- Chassis of a small indoor teaching robot; it also houses the controller board. 500 a year.
- Datum: x across and y rearward from the robot's middle, z up from this part's underside. Sizes in mm.
- Board: 142 x 125 x 1.6, centred, underside at z = 12. M3 fixings at (±48, -43.4), (±48, 44), (0, -44) and (0, 38).
- Wires enter the terminals on the board's rim from outside, from z = 14.8 upward.
- Wheel brackets underneath: M3 at (±57.5, -50.8) and (±57.5, -25.4).
- Castor bracket underneath: M3 at (±25.4, 31.75) and (±25.4, 57.15). It touches the floor from x = 18 to 31 on each side, y = 26 to 62.
- Load: the castor pushes up with 87 N, held down at the board's fixings (±48, 44).
- Students bolt parts on all four sides with M3 screws and nuts at 12.7 pitch.

One part has to be floor, board housing and mounting rail, so I bend a tray from 1.52 mm 5052-H32, cut by laser and anodised.

It measures 147 x 130 mm outside, which leaves the board 1 mm on every side. The walls are 13.5 mm high and stay 1.3 mm below the wire entries.

The 3.2 mm holes run at z = 8: eleven at front and rear, nine on each side. A nut's corner reaches z = 11.2, just under the board, which has to be lifted out to place the nut.

Six 4.2 mm holes take self-clinching standoffs, which sit flush underneath. The bracket holes are 3.4 mm.

Between castor bracket and pillar the floor bends with 43.5 N x 30 mm. Over 36 mm of sheet that is 94 MPa, against a yield of about 190.

The inner bend radius equals the sheet. Corners are relieved, and the front and rear walls run the full width to close them.

The part in CadQuery (millimetres):

```python
"""Case base."""

import cadquery as cq

PITCH = 12.7
SHEET = 1.52
BEND = 2 * SHEET  # outer radius; the inner one is one thickness
RELIEF = 1.5
CORNER_GAP = 0.4
EDGE_R = 1
M3_HOLE = 3.4
ROW_HOLE = 3.2
ROW_Z = 8
CASE_W = 147
CASE_D = 130
CASE_H = 13.5
FRONT_HOLES, SIDE_HOLES = 11, 9
CLINCH_HOLE = 4.2
PILLARS = [(x, y) for y in (-43.4, 44) for x in (-48, 48)]  # the board's four outer fixings; the rear two hold down against the castor
BOARD_SCREWS = [(0, -44), (0, 38)]
AXLE_Y = -3 * PITCH
BOLT_X = 57.5
BOLTS = [(s * BOLT_X, AXLE_Y + y) for s in (-1, 1) for y in (-PITCH, PITCH)]
CASTOR_BOLTS = [(x * PITCH, y * PITCH) for x in (-2, 2) for y in (2.5, 4.5)]


def tray_wall(root, wing, high):
    """One bent wall, its outside on y = 0: the bend is 2 x root long, the wall 2 x wing."""
    bend = (
        cq.Workplane("YZ")
        .center(BEND, BEND)
        .circle(BEND)
        .circle(SHEET)
        .extrude(root, both=True)
        .intersect(cq.Workplane().box(2 * root, BEND, BEND, centered=(True, False, False)))
    )
    wall = (
        cq.Workplane(origin=(0, 0, BEND))
        .box(2 * wing, SHEET, high - BEND, centered=(True, False, False))
        .edges("|Y")
        .fillet(EDGE_R)
    )
    return wall.union(bend)


def tray(width, depth, high):
    """A four-sided tray with relieved corners; the front and rear walls close them."""
    x, y = width / 2 - BEND - RELIEF, depth / 2 - BEND - RELIEF
    ends, sides = tray_wall(x, width / 2, high), tray_wall(y, depth / 2 - SHEET - CORNER_GAP, high)
    reliefs = (
        cq.Workplane()
        .rarray(2 * x + 4 * RELIEF, 2 * y + 4 * RELIEF, 2, 2)
        .rect(4 * RELIEF, 4 * RELIEF)
        .extrude(SHEET)
        .edges("|Z")
        .fillet(EDGE_R)
    )
    box = cq.Workplane().rect(width - 2 * BEND, depth - 2 * BEND).extrude(SHEET).cut(reliefs)
    for wall, position, angle in (
        (ends, (0, -depth / 2, 0), 0),
        (ends, (0, depth / 2, 0), 180),
        (sides, (width / 2, 0, 0), 90),
        (sides, (-width / 2, 0, 0), -90),
    ):
        box = box.union(wall.rotate((0, 0, 0), (0, 0, 1), angle).translate(position))
    return box


base = tray(CASE_W, CASE_D, CASE_H)
for plane, count in (("XZ", FRONT_HOLES), ("YZ", SIDE_HOLES)):
    base = base.cut(
        cq.Workplane(plane, origin=(0, 0, ROW_Z))
        .rarray(PITCH, PITCH, count, 1)
        .circle(ROW_HOLE / 2)
        .extrude(CASE_W, both=True)
    )
for points, diameter in ((BOLTS + CASTOR_BOLTS, M3_HOLE), (PILLARS + BOARD_SCREWS, CLINCH_HOLE)):
    base = base.cut(cq.Workplane().pushPoints(points).circle(diameter / 2).extrude(SHEET))

result = base
```
